- Carries a joystick housing between two clamps under a vehicle's hand rail.
- Datum: rearmost clamp thread. x runs forward; the clamps' flat faces point inboard.
- Rear clamp: M5 threads at x = 0 and 20 mm, 12 mm deep.
- Front clamp: the same threads at 230 and 253 mm.
- Housing: two 3.8 mm pilot holes in plastic, at 65 and 100 mm on the same line. Its screws enter from the clamp side.
- Parts of the rail clamps end 14 mm above this line.
- Load: a rider leans on the joystick with 300 N downward, 74 mm inboard of the clamp faces.
- Outdoors, within reach of hands.
- One per vehicle, 200 a year.

Six holes on one line call for nothing more than a straight bar. I saw it from 20 × 16 mm flat stock in 6061-T6, 275 mm long, which leaves at least 10 mm beyond the end holes.

The 20 mm side stands upright. Its top edge is 10 mm above the hole line, 4 mm below the clamps. With the load between the housing screws, bending is about 300 × 62.5 × 147.5/210 = 13 N m. That gives 13 MPa at a hole. The inboard load also twists the bar, with about 12 MPa of shear. Strength therefore doesn't set the section.

The 16 mm thickness suits the screws. An M5 × 25 passes through and engages 9 mm of thread.

All holes are 5.5 mm, drilled in one jig. Tumbling rounds the sawn edges for hands, and powder coat protects the bar outdoors.

The part in CadQuery (millimetres):

```python
"""Joystick bar. The brief's datum, the rearmost clamp thread, is at x = -415 here. Y points up; the clamps' faces lie at z = 0, and the bar is inboard of them, towards -Z."""

import cadquery as cq

ARM_BAR = (-425, -150)
ARM_BAR_SIZE = (20, 16)
ARM_BAR_SCREWS, BOX_SCREWS = (-415, -395, -185, -162), (-350, -315)

result = (
    cq.Workplane("XY")
    .center(sum(ARM_BAR) / 2, 0)
    .rect(ARM_BAR[1] - ARM_BAR[0], ARM_BAR_SIZE[0])
    .extrude(-ARM_BAR_SIZE[1])
    .faces(">Z")
    .workplane(origin=(0, 0, 0))
    .pushPoints([(x, 0) for x in (*ARM_BAR_SCREWS, *BOX_SCREWS)])
    .hole(5.5)
)
```
